Ten times a year we'll need a battery door for the back of a robot's aluminium box. It must hook in at the foot, swing shut and vent the batteries.

Heights are from the battery deck, widths from centre. The opening is 224 mm wide and runs from 0 to 190 mm. A foam ring 14 mm wide surrounds it and, squeezed from 3 to 2 mm, pushes back with about 620 N. Beside the box, from 142 to 147 mm out, stand two ears with notches 7 mm wide at the floor, which lies at -38. The door's foot enters them from behind, between -22 and -4 mm, and drops in. At height 193 a toggle latch on each side brings a wire loop, 11 mm high inside, its wire 151 to 155 mm out, to bear on the door's back.

Gas collects at the top of the opening and needs 6.7 cm² of outlet. A welded hood 170 mm wide will cover it, from 190 mm down. An aerial's foot starts at 224 mm.

The foam ring sets the thickness. Half its 620 N lies along the top and bottom edges and bends the door between its side supports, about 303 mm apart. In 6 mm aluminium that gives roughly 0.35 mm, against 1 mm of squeeze. In 3 mm it would be eight times as much and the seal would open. So it is 6 mm 5052, laser-cut flat and left bare.

The body is 283 mm wide and runs from -38 to 216 mm, under the aerial. Tabs 12 mm high at the foot reach 153.5 mm out and stand in the ears' notches; they carry the door and act as its hinge. Tabs 10 mm high at 193 mm fit inside the latch loops and reach past the wire, to 161.5 mm.

Three slots of 44 × 6 mm, at 182 mm, give 7.7 cm². They lie near the top of the opening, where the gas collects, and span 152 mm, so the hood covers them.

The part in CadQuery (millimetres):

```python
"""Door. Its slots let the batteries' gas out at the top of the opening. Heights here count from 274 mm below the battery deck."""

import cadquery as cq

PLATE = 5
HEAVY = 6
BOX_HALF = 142
SHELF_TOP = 469
HATCH_TOP = SHELF_TOP - PLATE
DOOR_LAP = 16
LATCH_Z = 467
DOOR_FOOT_Z = 236
DOOR_TAB = 12
VENT_SLOT = (44, 6)
VENT_PITCH = 54
VENT_Z = 456

half, top = BOX_HALF - 0.5, HATCH_TOP + DOOR_LAP + 10

foot_tabs = (
    cq.Workplane("XY", origin=(0, DOOR_FOOT_Z, 0))
    .box(2 * (half + 12), DOOR_TAB, HEAVY, centered=(True, False, False))
    .edges("|Z")
    .fillet(2)
)
latch_tabs = (
    cq.Workplane("XY", origin=(0, LATCH_Z, 0))
    .box(2 * (half + 20), 10, HEAVY, centered=(True, True, False))
    .edges("|Z")
    .fillet(2)
)
vents = (
    cq.Workplane("XY", origin=(0, VENT_Z, 0))
    .rarray(VENT_PITCH, 1, 3, 1)
    .slot2D(*VENT_SLOT)
    .extrude(HEAVY)
)

door = (
    cq.Workplane("XY", origin=(0, DOOR_FOOT_Z, 0))
    .box(2 * half, top - DOOR_FOOT_Z, HEAVY, centered=(True, False, False))
    .edges("|Z and >Y")
    .fillet(6)
    .union(foot_tabs)
    .union(latch_tabs)
    .cut(vents)
)

result = door
```
